A pot gripper has two opposed jaws, and each needs a crosspiece that carries two upright pins.

- Datum: midway between the pins' axes, on the crosspiece's underside.
- The pins stand 77 mm to either side. Each has an M8 stud 13 mm long and a 13 mm collar, which must seat 14 mm above the datum.
- The jaw's ledge is 32 mm wide. It has M5 threads 6 mm behind the datum line, 9 mm to either side, and a lip at 15 mm behind with a hole for an M5 screw, 7 mm up.
- Screw heads must stay below the top face. The gripped pot's flat bottom is level with that face but ends short of the crosspiece, and its rounded edge passes over it with 1.8 mm to spare at the nearest.
- The pot presses each pin with 224 N, 66 mm above the top face: 150 N backward, 166 N outward.
- Wet quartz dust. Annual quantity: 400.

The bar is milled from 14 mm flat 6061-T6, 180 mm long. That thickness takes the pins' 13 mm studs in full and gives their collars a flat seat.

Round the pins the bar runs from 9 mm in front to 8 mm or more behind, so at least 4 mm of metal surrounds each M8 thread. Between them the front edge steps back by 7 mm, leaving a section 17 mm deep.

Beside the jaw, the backward force bends this section with 150 × 61 = 9.2 N m, or 14 MPa. The outward force, 73 mm above mid-thickness, adds 12 N m in the other plane, or 22 MPa. Together with 15 MPa of twisting shear, that is small.

Two 5.5 mm holes are counterbored 5.5 mm, which hides the M5 heads. An 11 mm deep M5 thread in the back edge lets the lip's screw pull the bar home. The rear corners are bevelled.

CAD program (build123d, mm):

```python
"""Jaw bar."""

import math
from typing import NamedTuple
from build123d import *

X = Vector(1, 0, 0)
Y = Vector(0, 1, 0)
Z = Vector(0, 0, 1)
CUT = Mode.SUBTRACT
PITCH = {3: 0.5, 4: 0.7, 5: 0.8, 6: 1, 8: 1.25, 10: 1.5, 12: 1.75, 16: 2, 20: 2.5}
CLEARANCE = {3: 3.4, 4: 4.5, 5: 5.5, 6: 6.6, 8: 9, 10: 11, 12: 13.5, 16: 17.5, 20: 22}
LEAD_IN = 0.5


def plane(at, way, across=None):
    """A plane through at that looks along way; its x is the product's X, or Y if it looks along X."""
    return Plane(origin=Vector(at), z_dir=way, x_dir=across or (Y if abs(way.X) > 0.9 else X))


class Seat(NamedTuple):
    """A machined round face or bore: its floor lies on the plane, and it is open over rise."""
    on: Plane
    d: float
    rise: float
    mouth: float = 0  # a fit: the height of its chamfered mouth
    boss: float = 0  # diameter of a spigot that is left standing
    length: float = 0  # a slot: between its centres, along the plane's x


class Pad(NamedTuple):
    """A machined flat on the plane, between two corners."""
    on: Plane
    low: tuple
    high: tuple
    rise: float


class Groove(NamedTuple):
    """The groove of a thin O-ring in a joint face; path is its middle line on the plane."""
    on: Plane
    path: Wire


class Holes(NamedTuple):
    """Holes that enter at the plane. kind: "tap" (size is the thread), "clear" (for that thread), "ream" or "drill"."""
    on: Plane
    spots: list
    kind: str
    size: float
    depth: float
    through: bool = False
    sunk: float = 0  # depth of the counterbore
    washer: bool = False  # the counterbore takes a washer
    fine: float = 0  # the pitch of a fine thread

    def pitch(self):
        return self.fine or PITCH[self.size]

    def places(self, lift=0):
        return [self.on.location * Pos(x, y, lift - self.sunk) for x, y in self.spots]

    def threads(self):
        return [thread(False, self.size, p.position, p.position - self.on.z_dir * self.depth, self.fine) for p in self.places()]


def thread(male, d, start, end, fine=0):
    return {"male": male, "d": d, "pitch": fine or PITCH[d], "from": list(Vector(start)), "to": list(Vector(end))}


THIN_DEPTH = 1.2
THIN_WIDTH = 2
BAR_THICKNESS = 14
BAR_HALF = 90
PIN_SPREAD = 77
BAR_BACK = 15
BAR_LIP_HOLE = Holes(plane((0, BAR_BACK, BAR_THICKNESS / 2), Y), [(0, 0)], "tap", 5, 11)
BAR_HOLES = Holes(plane(Z * BAR_THICKNESS, Z), [(-9, 6), (9, 6)], "clear", 5, BAR_THICKNESS, True, 5.5)
BAR_PIN_HOLES = Holes(plane(Z * BAR_THICKNESS, Z), [(-PIN_SPREAD, 0), (PIN_SPREAD, 0)], "tap", 8, BAR_THICKNESS, True)


def outline(points):
    """A sketch through corners (x, y) or (x, y, radius)."""
    if sum(a[0] * b[1] - a[1] * b[0] for a, b in zip(points, points[1:] + points[:1])) < 0:
        points = points[::-1]
    corners, ends, edges = [Vector(p[0], p[1]) for p in points], [], []
    for k, (p, point) in enumerate(zip(corners, points)):
        back, on = (corners[k - 1] - p).normalized(), (corners[(k + 1) % len(points)] - p).normalized()
        radius, half = sum(point[2:]), math.radians(back.get_angle(on)) / 2
        ends.append((p + back * (radius / math.tan(half)), p + on * (radius / math.tan(half))))
        if radius:
            edges.append(Edge.make_three_point_arc(ends[-1][0], p + (back + on).normalized() * (radius / math.sin(half) - radius), ends[-1][1]))
    edges += [Edge.make_line(a[1], b[0]) for a, b in zip(ends, ends[1:] + ends[:1]) if (a[1] - b[0]).length > 1e-6]
    face = Face(Wire(edges))
    return Sketch([face if face.normal_at().Z > 0 else -face])


def oblong(x0, x1, y0, y1, *radius):
    return [(x0, y0, *radius), (x1, y0, *radius), (x1, y1, *radius), (x0, y1, *radius)]


def slab(on, shape, low, high, edge=0, taper=0, mode=Mode.ADD):
    """Extrudes a sketch or a list of corners between two heights over a plane; edge rounds the rim at high."""
    with BuildPart(mode=Mode.PRIVATE) as part:
        extrude(on.offset(low) * (outline(shape) if isinstance(shape, list) else shape), amount=high - low, taper=taper)
        if edge:
            fillet(part.faces().sort_by(Axis(on.origin, on.z_dir * (high - low)))[-1].edges(), edge)
    add(part.part, mode=mode)


def turned(profile, on=Plane.XY, mode=Mode.ADD):
    """Revolves corners (radius, height) or (radius, height, fillet) about the plane's normal."""
    revolve(Plane(on.origin, on.x_dir, -on.y_dir) * outline(profile), Axis(on.origin, on.z_dir), mode=mode)


def cutters(f):
    """What a seat, pad, groove or set of holes takes away."""
    with BuildPart(mode=Mode.PRIVATE) as cutter:
        if isinstance(f, Pad):
            slab(Plane.XY, oblong(f.low[0], f.high[0], f.low[1], f.high[1], 10), 0, f.rise)
        elif isinstance(f, Groove):
            inner, outer = sorted((f.path.offset_2d(side * THIN_WIDTH / 2) for side in (-1, 1)), key=lambda wire: wire.length)
            extrude(Face(outer, [inner]), amount=THIN_DEPTH, both=True)
        elif isinstance(f, Seat) and f.length:
            with BuildSketch():
                SlotCenterToCenter(f.length, f.d)
            extrude(amount=f.rise)
        elif isinstance(f, Seat):
            r = f.d / 2
            turned(oblong(f.boss / 2, r, 0, f.rise))
            if f.mouth:
                turned([(0, f.mouth - LEAD_IN - 1), (r - 1, f.mouth - LEAD_IN - 1), (r + LEAD_IN, f.mouth), (0, f.mouth)])
        else:
            d, floor = CLEARANCE[f.size] if f.kind == "clear" else f.size, -f.depth - f.through
            profile = [(0, 0.5), (d / 2, 0.5), (d / 2, floor), (0, floor)]
            if f.sunk:
                r = counterbore(f) / 2
                profile[1:2] = [(r, 0.5), (r, -f.sunk), (d / 2, -f.sunk)]
            if f.kind != "clear" and not f.through:
                r, floor = pilot_drill(f) / 2, -pilot_depth(f)
                profile[-2:] = [*([(d / 2, -f.depth), (r, -f.depth), (r, floor)] if f.kind == "tap" else [(d / 2, floor)]), (0, floor - (0.6 if f.kind == "drill" else 0.36) * r)]
            turned(profile)
    return [cutter.part.moved(place) for place in (f.places(f.sunk) if isinstance(f, Holes) else [f.on.location])]


def machine(*features):
    """Cuts these features into the part that is being built."""
    if features:
        add([cutter for f in features for cutter in cutters(f)], mode=CUT)


def counterbore(holes):
    return ({8: 17, 10: 21, 12: 25} if holes.washer else {5: 10, 6: 11, 8: 15, 12: 20, 20: 26})[holes.size]


def pilot_drill(holes):
    return round(holes.size, 1) - (holes.pitch() if holes.kind == "tap" else 0.15)


def pilot_depth(holes):
    return holes.depth + (2 * holes.pitch() if holes.kind == "tap" else 1)


def make_plate(corners, thickness, *features):
    with BuildPart() as part:
        slab(Plane.XY, corners, 0, thickness)
        machine(*features)
    return part.part


BAR_OUTLINE = [(-BAR_HALF, -9, 3), (-64, -9, 3), (-54, -2, 8), (54, -2, 8), (64, -9, 3), (BAR_HALF, -9, 3), (BAR_HALF, 8), (BAR_HALF - 7, BAR_BACK), (7 - BAR_HALF, BAR_BACK), (-BAR_HALF, 8)]

result = make_plate(BAR_OUTLINE, BAR_THICKNESS, BAR_HOLES, BAR_PIN_HOLES, BAR_LIP_HOLE)
```
